A slurry pump stands on a sled that is lowered to the pond's bed, and this is the sled's deck. Datum is the pump's axis, x across. The pump's foot, 490 mm in diameter, has M12 threads at ±176, ±148 mm. From it a round wear plate, 415 mm in diameter, must drop out downward; it has three lugs, 70 mm wide, reaching 243 mm out at 60, 180 and 300 degrees. Under the deck run two cross bars, 60 mm wide and 1,150 long, at y = ±265. M16 bolts of a cage go through them at x = ±315. Mast sockets, 60 mm in diameter, stand at x = ±500, y = 0. They must drain, and each brings 3.95 kN m fore and aft through ribs that end at y = ±215. Lifting hangs up to 6 kN from the pump's bolts. The sled may sink into silt and has to come free. 20 a year.

To let the wear plate out, the deck has a 424 mm eye, 4.5 mm clear all round, and three notches 80 mm wide reaching 250 mm. The pump bolts still have 11 mm of steel between hole and eye.

Silt holds a closed plate by suction. Four windows of 140 x 165 mm open about 0.09 m² and let water in underneath. They lie between pump and masts, clear of the bars.

The plate is 10 mm S355, 1,130 x 600 mm, so it covers the full width of both cross bars. When lifting, each side carries 3 kN from the pump bolts to a bar 87 mm away; over 400 mm of width that is 39 MPa. The mast ribs end 20 mm from the bars, so the bars take most of that moment.

Everything is one laser cut: 13.5 mm holes for the pump, 17.5 mm for the cage, and a 14 mm drain under each mast. The welded sled is galvanised.

The model, in CadQuery:

```python
"""Sled plate."""

import math
import cadquery as cq

SIDES = (1, -1)
CLEAR = {3: 3.4, 4: 4.5, 5: 5.5, 6: 6.6, 8: 9, 10: 11, 12: 13.5, 16: 17.5, 20: 22}


def sin(degrees):
    return math.sin(math.radians(degrees))


def cos(degrees):
    return math.cos(math.radians(degrees))


def polar(radius, degrees):
    return radius * cos(degrees), radius * sin(degrees)


MAST_X = 500
BAR_Y = 265
SLED_T = 10
SLED_PLATE = (1130, 600)
SLED_EYE, SLED_NOTCH = 424, (250, 80)  # the pump's wear parts come out downward through the plate
SLED_WINDOW, SLED_WINDOWS = (140, 165, 25), (780, 245)  # let the water in under a sled that has settled in the silt
CAGE_BOLT_X = 315
PUMP_PCD = 460
PUMP_BOLT_ANGLE = 40
WEAR_LUG_ANGLES = (60, 180, 300)


def corners(size):
    return [(sx * size[0] / 2, sy * size[1] / 2) for sx in SIDES for sy in SIDES]


PUMP_HOLES = corners(polar(PUMP_PCD, PUMP_BOLT_ANGLE))


def rounded_plate(length, width, radius):
    return cq.Workplane("XY").rect(length, width).extrude(SLED_T).edges("|Z").fillet(radius)


reach, width = SLED_NOTCH
plate = rounded_plate(*SLED_PLATE, 12).cut(cq.Workplane("XY").circle(SLED_EYE / 2).extrude(SLED_T))

notch = rounded_plate(reach, width, 14).translate((reach / 2, 0, 0))
for angle in WEAR_LUG_ANGLES:
    plate = plate.cut(notch.rotate((0, 0, 0), (0, 0, 1), angle))

window = rounded_plate(*SLED_WINDOW)
for x, y in corners(SLED_WINDOWS):
    plate = plate.cut(window.translate((x, y, 0)))

for diameter, places in ((CLEAR[12], PUMP_HOLES), (CLEAR[16], corners((2 * CAGE_BOLT_X, 2 * BAR_Y))), (14, [(s * MAST_X, 0) for s in SIDES])):
    plate = plate.cut(cq.Workplane("XY").pushPoints(places).circle(diameter / 2).extrude(SLED_T))

result = plate
```
